Fixed core of a hydraulic travel drive: it bolts to the chassis, houses motor and brake, and carries the turning hub. Places count outward from the frame plate's outer face.

- Frame: 165 mm bore, nine M12 screws on 192 mm, from behind.
- Hub: two taper bearings, 120 mm bore, from 47 to 110 mm, then an M120 x 2 nut to 136.
- Face seal holder: 160 mm bore, from 16 to 21.
- Gear cage: four dogs, 24 wide and 7.5 high, in the end face at 137; 2.9 kN m.
- Motor: swash plate 82 mm, back at 52, clocked by an 8 mm pin, 8 deep, 35 off the axis on the release port's side; shaft bearing 52 x 15 and seal 35 x 6 beyond; 24 mm coupling through the nose.
- Brake: discs in a 102 mm bore ending at -0.5, keyed against turning; stepped piston, 128 and 114 mm; release oil, G1/8, 30 bar.
- Rear cover at -53: eight M10 on 144, and an 8 mm dowel, 12 deep, on the same circle opposite the release port.
- Pull: 17 kN at 95.
- Outdoors, oil inside. 200 a year.

Motor case, brake housing and bearing neck must share one axis, so they are one piece. Ductile iron cast round a core gives the stepped hollow shape with little to cut away, and it holds threads and oil. Both ends are turned, then slotted, drilled and tapped.

The flange is 215 mm in diameter and 16 mm thick, tapped through for the nine M12 screws. The torque puts 2,900 / (9 x 0.096) = 3.4 kN on each, which friction under a tight M12 carries.

The neck is 119.98 mm, so both bearings slide on and are clamped against a 140 mm land. Two crossed slots, 24 wide and 8 deep, take the dogs. Each flank bears about 18 kN on 31 x 7.5 mm, or 76 MPa.

Inside, the bores step down from the rear, so motor and brake go in from one side. Three round grooves of 10 mm at the disc bore key the brake discs. A 25 mm passage lets the coupling through.

The part in build123d (millimetres):

```python
"""Spindle. The fixed half: motor case and brake behind, the neck for the hub and the slots for the second stage's cage in front.

Z points outward, and the frame plate's outer face is at Z -95: add 95 to a height here for its place in the brief.
"""

import math
from build123d import *

M10 = (10, 1.5)
M12 = (12, 1.75)
G18 = (9.728, 0.907)
WIDE_SLIP = 0.2
BEARING_SLIP = 0.02  # taken off the seat of a standing inner ring, which slides on: g6
DOWEL_PRESS = 0.01
BALL_PRESS = 0.02
SEAL_PRESS = 0.08
LEAD = 1  # lead-in chamfers
FLAT = 180
REAM_SHORT = 0.5
MOTOR_PLATE_U = -95
PILOT_D = 165
FRAME_CIRCLE = 192
FLANGE_BOLTS = 9
SPINDLE_REAR_U, SPINDLE_FLANGE_D, SPINDLE_FLANGE_U = -148, 215, -79
SEAL_PILOT, LAND_D, LAND_U, NOSE_U = (160, -74), 140, -48, 42
MAIN_BEARING = (120, 165, 29)
HUB_SHOULDER = (150, -19, -14)
NECK_D, NUT_U = MAIN_BEARING[0] - BEARING_SLIP, HUB_SHOULDER[2] + MAIN_BEARING[2]
NUT_RELIEF = (117, 4)
DOWEL = (8, 24)
DOWEL_DEPTH = 13
DOG_W = 24
SLOT_DEPTH = 8
PASSAGE_D = 25
CASE_D = 90
CASE_FLOOR_U = -43
SWASH_SEAT = (82, 8)
SHAFT_BEARING, SHAFT_SEAL = (25, 52, 15), (20, 35, 6)
SHAFT_SEAL_U = CASE_FLOOR_U + SHAFT_BEARING[2] + 1 + SHAFT_SEAL[2]
SWASH_PIN = (8, 16)
SWASH_PIN_R = 35
BRAKE_BORES = ((128, -128), (114, -116), (102, -95.5))  # diameter and floor: piston, piston nose, discs
TAB_D = 10
TAB_R = 51.5
TABS = 3
BRAKE_PORT_U = -130
BLOCK_SCREWS = 8
BLOCK_CIRCLE = 144
BRAKE_FEED_D = 3
PORT_FACE = (18, 1.5)


def step(d, z0, z1, mode=Mode.ADD):
    """A round step about Z."""
    with Locations((0, 0, (z0 + z1) / 2)):
        Cylinder(d / 2, abs(z1 - z0), mode=mode)


def bore(d, z0, z1):
    step(d, z0, z1, Mode.SUBTRACT)


def groove(d0, d1, z0, z1):
    with BuildSketch(Plane.XZ) as section:
        Polygon((d0 / 2, z0), (d1 / 2, z0), (d1 / 2, z1), (d0 / 2, z1), align=None)
    revolve(section.sketch, Axis.Z, mode=Mode.SUBTRACT)


def drilled(d, at, along, depth, point=140):
    """A hole from a point on a face, with the drill's cone under its full depth."""
    radial = Plane(at, z_dir=along).x_dir
    with BuildSketch(Plane(at, x_dir=radial, z_dir=radial.cross(Vector(along)))) as section:
        Polygon((0, 0), (d / 2, 0), (d / 2, depth), (0, depth + d / 2 * math.tan(math.radians(90 - point / 2))), align=None)
    revolve(section.sketch, Axis(at, along), mode=Mode.SUBTRACT)


def tapped(thread, at, along, depth, point=140):
    """A blind thread, drilled three pitches deeper."""
    d, pitch = thread
    drilled(d, at, along, depth, FLAT)
    drilled(tap_drill(thread), at, along, depth + 3 * pitch, point)


def reamed(d, at, along, depth, point=140):
    """A blind hole for a pin; the reamer stops short of the drill's cone."""
    drilled(d, at, along, depth - REAM_SHORT, FLAT)
    drilled(ream_drill(d), at, along, depth, point)


def ream_drill(d):
    return round(d) - (0.2 if d < 13 else 0.5)


def tap_drill(thread):
    size = thread[0] - thread[1]
    return round(size, 1) if size <= 13 else round(2 * size) / 2


def rims(part, *places):
    """The round edges about Z at each (diameter, height)."""
    return [e for e in part.edges().filter_by(GeomType.CIRCLE) if math.hypot(e.arc_center.X, e.arc_center.Y) < 1e-3
            and any(abs(2 * e.radius - d) < 1e-3 and abs(e.arc_center.Z - z) < 1e-3 for d, z in places)]


def polar(r, angle):
    return r * math.cos(math.radians(angle)), r * math.sin(math.radians(angle))


def pattern(d, count, start=0):
    return [polar(d / 2, start + 360 * k / count) for k in range(count)]


UP = (0, 0, 1)
FRAME_HOLES = pattern(FRAME_CIRCLE, FLANGE_BOLTS, -90)
BLOCK_HOLES = pattern(BLOCK_CIRCLE, BLOCK_SCREWS, 180 / BLOCK_SCREWS)
TAB_HOLES = pattern(2 * TAB_R, TABS, 90)
BLOCK_DOWEL = (0, -BLOCK_CIRCLE / 2)  # clocks the rear cover, and with it the motor's valve plate, to the swash plate
BLOCK_THREAD_L = 22
BRAKE_THREAD_L = 10

pilot, seal_pilot, seat, register = PILOT_D - WIDE_SLIP, SEAL_PILOT[0] + SEAL_PRESS, SHAFT_BEARING[1] - BALL_PRESS, CASE_FLOOR_U - SWASH_SEAT[1]
with BuildPart() as spindle:
    step(pilot, SPINDLE_REAR_U, MOTOR_PLATE_U)
    step(SPINDLE_FLANGE_D, MOTOR_PLATE_U, SPINDLE_FLANGE_U)
    step(seal_pilot, SPINDLE_FLANGE_U, SEAL_PILOT[1])
    step(LAND_D, SEAL_PILOT[1], LAND_U)
    step(NECK_D, LAND_U, NOSE_U)  # both cones slide on, and the nut clamps them and their spacer against the land
    groove(NUT_RELIEF[0], NECK_D + 1, NUT_U - 1 - NUT_RELIEF[1], NUT_U - 1)
    for d, floor in (*BRAKE_BORES, (CASE_D, register), (SWASH_SEAT[0], CASE_FLOOR_U), (seat, CASE_FLOOR_U + SHAFT_BEARING[2]), (SHAFT_SEAL[1], SHAFT_SEAL_U), (PASSAGE_D, NOSE_U)):
        bore(d, SPINDLE_REAR_U, floor)
    chamfer(rims(spindle, (pilot, SPINDLE_REAR_U), (SPINDLE_FLANGE_D, MOTOR_PLATE_U), (SPINDLE_FLANGE_D, SPINDLE_FLANGE_U), (LAND_D, LAND_U), (NECK_D, NOSE_U),
                 (BRAKE_BORES[0][0], SPINDLE_REAR_U), (BRAKE_BORES[1][0], BRAKE_BORES[0][1]), (SWASH_SEAT[0], register), (seat, CASE_FLOOR_U)), LEAD)
    chamfer(rims(spindle, (seal_pilot, SEAL_PILOT[1]), (SHAFT_SEAL[1], CASE_FLOOR_U + SHAFT_BEARING[2])), LEAD / 2)
    with Locations((0, 0, NOSE_U)):
        for turn in (0, 90):
            Box(LAND_D, DOG_W, 2 * SLOT_DEPTH, rotation=(0, 0, turn), mode=Mode.SUBTRACT)
    with Locations(*FRAME_HOLES):
        bore(M12[0], MOTOR_PLATE_U, SPINDLE_FLANGE_U)
    with Locations(*TAB_HOLES):
        bore(TAB_D, BRAKE_BORES[1][1], BRAKE_BORES[2][1])
    for x, y in BLOCK_HOLES:
        tapped(M10, (x, y, SPINDLE_REAR_U), UP, BLOCK_THREAD_L)
    reamed(DOWEL[0] - DOWEL_PRESS, (*BLOCK_DOWEL, SPINDLE_REAR_U), UP, DOWEL_DEPTH)
    reamed(SWASH_PIN[0] - DOWEL_PRESS, (0, SWASH_PIN_R, CASE_FLOOR_U), UP, SWASH_PIN[1] / 2 + 1)
    port = (0, PILOT_D / 2, BRAKE_PORT_U)
    drilled(PORT_FACE[0], port, (0, -1, 0), PORT_FACE[1], FLAT)
    tapped(G18, port, (0, -1, 0), PORT_FACE[1] + BRAKE_THREAD_L)
    drilled(BRAKE_FEED_D, port, (0, -1, 0), (PILOT_D - BRAKE_BORES[0][0]) / 2 + 1)

result = spindle.part
```
